- Holds the foot of one back-frame upright on the crosswise pelvic beam of a load-carrying exoskeleton. The upright must come off for repair.
- Beam: 40 mm aluminium tube. Its axis is the datum, and the socket is permanently fixed to it. The upright leans 2° forward.
- Upright: 25 mm tube, its end 21 mm above the datum, with sideways holes for M6 bolts at 50 and 76 mm.
- Load: half of a 100 kg payload, 490 N down, with 97 N m bending the upright forward.
- Room: padding leaves a 44 mm gap along the beam. From 37 mm up, a cloth collar of 34 mm bore surrounds the socket.
- Rain and sweat; 40 a year.

The joint to the beam is permanent, so the socket is weldable 6061-T6, turned from bar. A hole saw then cuts the 40 mm saddle. Because the saddle is round, the 2° lean is set in the welding jig and not in the part.

The bore is 25.4 mm and the neck 32 mm, which passes the collar. Welding softens the metal at the foot, so the foot grows to 38 mm. Bending there falls to 97,000 / 4,312 = 22 MPa, from 50 MPa at the neck's size, and the load enters the beam nearer its side walls. The softening reaches some 25 mm from the weld, so the lower neck is soft too. Its 50 MPa is the figure to hold against the yield of welded 6061, about 105 MPa, and it passes twice over.

The saddle's thin horns are cut off flat 14 mm above the beam's axis. That leaves a groove for the weld in place of a feather edge that would melt.

The socket reaches 88 mm, giving the upright 67 mm of support. Both bolt holes run sideways, on the neutral axis of the forward bending.

Beam and weld close the socket's foot. Without a drain, rain and sweat that run down the upright would stand round its end and could corrode it fast in the bore. The beam's crown, 20 mm above its axis, runs across the bore and parts its floor into a front and a rear trough. So a 4 mm hole drains each, one through the front wall and one through the rear, 18 mm above the beam's axis. They keep the water below the upright's end at 21 mm, and their edges see about 3 × 22 = 66 MPa, still under 105 MPa. They are drilled after welding, which could melt them shut, and from outside to a stop at 7 mm of full diameter. The wall there is 6.3 mm thick, and a drill that ran on would cut into the beam's crown.

The model, in CadQuery:

```python
"""Upright socket."""

import cadquery as cq

BEAM_D = 40
SOCKET_D, SOCKET_WALL, SOCKET_TOP, SOCKET_BOLTS = 30, 2.3, 88, (50, 76)
SOCKET_BORE, SOCKET_NECK, SOCKET_FOOT = SOCKET_D - 2 * SOCKET_WALL, 32, 38  # the thick foot leads the frame's moment into the beam's side walls
SOCKET_HEEL = 14  # the saddle's horns end blunt, and leave a groove that the weld fills
DRAIN_D, DRAIN_Z, DRAIN_DEPTH = 4, 18, 7  # front and rear, drilled from outside after welding; the depth spares the beam's crown
UPRIGHT_SOCKET = [(SOCKET_NECK, SOCKET_TOP), (SOCKET_NECK, 33), (SOCKET_FOOT, 25), (SOCKET_FOOT, SOCKET_HEEL), (SOCKET_BORE, SOCKET_HEEL), (SOCKET_BORE, SOCKET_TOP)]


def spin(profile):
    """Revolves (diameter, z) about Z."""
    return cq.Workplane("XZ").polyline([(d / 2, z) for d, z in profile]).close().revolve(360, (0, 0, 0), (0, 1, 0))


def cross_holes(heights, d):
    return cq.Workplane("XZ").pushPoints([(0, z) for z in heights]).circle(d / 2).extrude(SOCKET_FOOT / 2 + 1, both=True)


result = (
    spin(UPRIGHT_SOCKET)
    .cut(cross_holes([0], BEAM_D))
    .cut(cross_holes(SOCKET_BOLTS, 6.4))
)

for s in (-1, 1):
    drain = cq.Workplane("YZ", origin=(s * SOCKET_FOOT / 2, 0, DRAIN_Z)).circle(DRAIN_D / 2).extrude(-s * DRAIN_DEPTH)
    result = result.cut(drain)
```
